Supports the free end of a winding drum in a robot hand. Datum: the drum's axis at the motor bracket's rear face; x across, z up, y to the rear; positions x/z in mm.

- Bracket: 27 wide, top at z 13.5. A 4 mm pin at −10.1/−12.2 and a 3 mm dowel at 10/−10.5 stand out of it; M2.5 threads at −1/−16.5 and 10/−16.5.
- Drum: a ball bearing 8 × 12 × 3.5 sits on its end, against a shoulder 9.2 across at y 1.5.
- Encoder: 3.5 thick, behind the bearing, which it also keeps in. Three M2 screws on a 9.5 radius at 30, 150 and 270°.
- The hand's cover is held by an M2 screw from above at x 2, y 2.
- Room: the palm's rear wall is at y 9, its floor at z −21.5.
- Load: 140 N on the bearing, across the axis.
- 60 a year.

The bearing must line up with the motor's shaft, so the plate locates on the bracket's two pins and the screws only clamp it. 6061, milled, holds those positions.

It is 5 mm thick: 3.5 mm for the bearing's seat and 1.5 mm for the shoulder in front of it. With the encoder that makes 8.5 mm of the 9 mm to the rear wall. The 140 N press the seat with 140 / (12 × 3.5) = 3.3 MPa, so strength doesn't decide the thickness.

The hole in the shoulder is 11.2 mm. It clears the drum's 9.2 mm collar and still stops the bearing's outer ring. The encoder screws into the rear face and closes the seat.

The outline follows the bracket, with 9 mm corners at the top, and ends 1 mm above the floor so that the plate never stands on it. The top edge has an M2 thread, 4.8 mm deep, for the cover.

CAD program (build123d, mm):

```python
"""Bearing plate. Holds the drum's bearing and the encoder; takes the cover's rear screw.
Drawn in the hand's coordinates: the brief's datum, on the drum's axis at the bracket's rear face, is at x -1.5, y 92, z 30 here. The axes point the same way."""

import math
from collections import namedtuple
from build123d import *

M2 = 2
M2_5_CLEAR = 2.7
SHAFT_CHAMFER = 0.3
LEAD_IN = 0.4
TENDON = 0.6
# The hand's tendon runs on ball bearings. With each: its static rating, and the most that the tendon's peak pull puts on it
Pulley = namedtuple("Pulley", "bore d width flange flange_t")
FINGER_PULLEY = Pulley(2, 6, 2.3, 7.5, 0.6)  # F692, beside one joint: 99 N, 73 N
SEGMENT_PULLEY = Pulley(2, 7, 2.5, 7, 0)  # MR72, between two joints: 129 N, 110 N with the fingertip on the palm
TIP_PULLEY = Pulley(4, 9, 2.5, 10.3, 0.6)  # F684, in the tips and as the thumb's idlers: 227 N, 182 N
GUIDE_PULLEY = Pulley(3, 8, 3, 9.5, 0.7)  # F693, the thumb's guides: 180 N, 147 N
SMALL_PULLEY = Pulley(4, 8, 2, 9.2, 0.6)  # MF84, on the swing pin: 141 N, 136 N
LARGE_PULLEY = Pulley(4, 9, 4, 10.3, 1)  # F684ZZ, in the palm: 227 N, 185 N
FINGER_R, SEGMENT_R, TIP_R, GUIDE_R, SMALL_R, LARGE_R = (
    (pulley.d + TENDON) / 2 for pulley in (FINGER_PULLEY, SEGMENT_PULLEY, TIP_PULLEY, GUIDE_PULLEY, SMALL_PULLEY, LARGE_PULLEY))
PRESS = 0.03
FLOOR = 8.5
CORD_Z = 13
DOWEL = 3
REAR_SCREW = (0.5, 94, 45.3)
MOTOR_X = -1.5
MOTOR_Z = 30
BEARING_D = 12
BEARING_T = 3.5
BRACKET_HALF = 13.5
BRACKET_REAR = 92
BRACKET_CORNER = 9
DRIVE_REAR, BEARING_PLATE_FOOT = 97, 9.5  # the bearing plate closes the bracket behind the drum
BRACKET_TOP = MOTOR_Z + BRACKET_HALF
SHAFT_WAY = 11.2
SHORT_THREAD = 4.8
PLATE_SCREWS, PLATE_DOWEL = [(MOTOR_X - 1, 13.5), (MOTOR_X + 10, 13.5)], (MOTOR_X + 10, 19.5)  # the idlers' pin is the plate's second dowel
ENCODER_PITCH_R = 9.5
ENCODER_EARS = (30, 150, 270)
IDLER_X = MOTOR_X - 10.1
IDLER_Z = CORD_Z + LARGE_R
Post = namedtuple("Post", "d head clip shim")
LARGE_POST = Post(LARGE_PULLEY.bore, 6, (3.2, 7, 0.6), (4, 5.5, 0.2))
POST_D = LARGE_POST.d


def polar(r, angle, x=0, y=0):
    return x + r * math.cos(math.radians(angle)), y + r * math.sin(math.radians(angle))


def side(y):
    """The plane of side views at y; an extrusion from it runs toward -y."""
    return Plane.XZ.offset(-y)


def along_y(x, y, z):
    """Places a piece with its z axis along +y."""
    return Location((x, y, z), (-90, 0, 0))


def turned(profile):
    """A solid of revolution about z through the points (r, z)."""
    with BuildPart() as solid:
        with BuildSketch(Plane.XZ):
            Polygon(*profile, align=None)
        revolve(axis=Axis.Z)
    return solid.part


UPSIDE_DOWN = Rot(180, 0, 0)


def lead_in(d, size=LEAD_IN):
    """The chamfer at the mouth of a hole that looks along +z."""
    return turned([(0, 0), (d / 2 + size, 0), (d / 2 - 0.1, -size - 0.1), (0, -size - 0.1)])


ENCODER_SCREWS = [polar(ENCODER_PITCH_R, angle, MOTOR_X, MOTOR_Z) for angle in ENCODER_EARS]


def bracket_outline(rear=BRACKET_REAR, foot=FLOOR):
    with BuildSketch(side(rear)) as outline:
        with Locations((MOTOR_X, foot)):
            Rectangle(2 * BRACKET_HALF, BRACKET_TOP - foot, align=(Align.CENTER, Align.MIN))
        fillet(outline.vertices().group_by(Axis.Y)[-1], BRACKET_CORNER)
    return outline.sketch


PLATE_PINS = [((IDLER_X, IDLER_Z), POST_D), (PLATE_DOWEL, DOWEL)]

with BuildPart() as plate:
    extrude(bracket_outline(DRIVE_REAR, BEARING_PLATE_FOOT), DRIVE_REAR - BRACKET_REAR)
    with Locations(along_y(MOTOR_X, DRIVE_REAR, MOTOR_Z)):
        CounterBoreHole(SHAFT_WAY / 2, BEARING_D / 2, BEARING_T)
        add(lead_in(BEARING_D, SHAFT_CHAMFER), mode=Mode.SUBTRACT)
    for (x, z), d in PLATE_PINS:
        with Locations(along_y(x, BRACKET_REAR, z) * UPSIDE_DOWN):
            Hole((d + PRESS) / 2)
            add(lead_in(d + PRESS, SHAFT_CHAMFER), mode=Mode.SUBTRACT)
    for places, d in ((PLATE_SCREWS, M2_5_CLEAR), (ENCODER_SCREWS, M2)):
        with Locations(*[along_y(x, DRIVE_REAR, z) for x, z in places]):
            Hole(d / 2)
    with Locations((*REAR_SCREW[:2], BRACKET_TOP)):
        Hole(M2 / 2, SHORT_THREAD)

result = plate.part
```
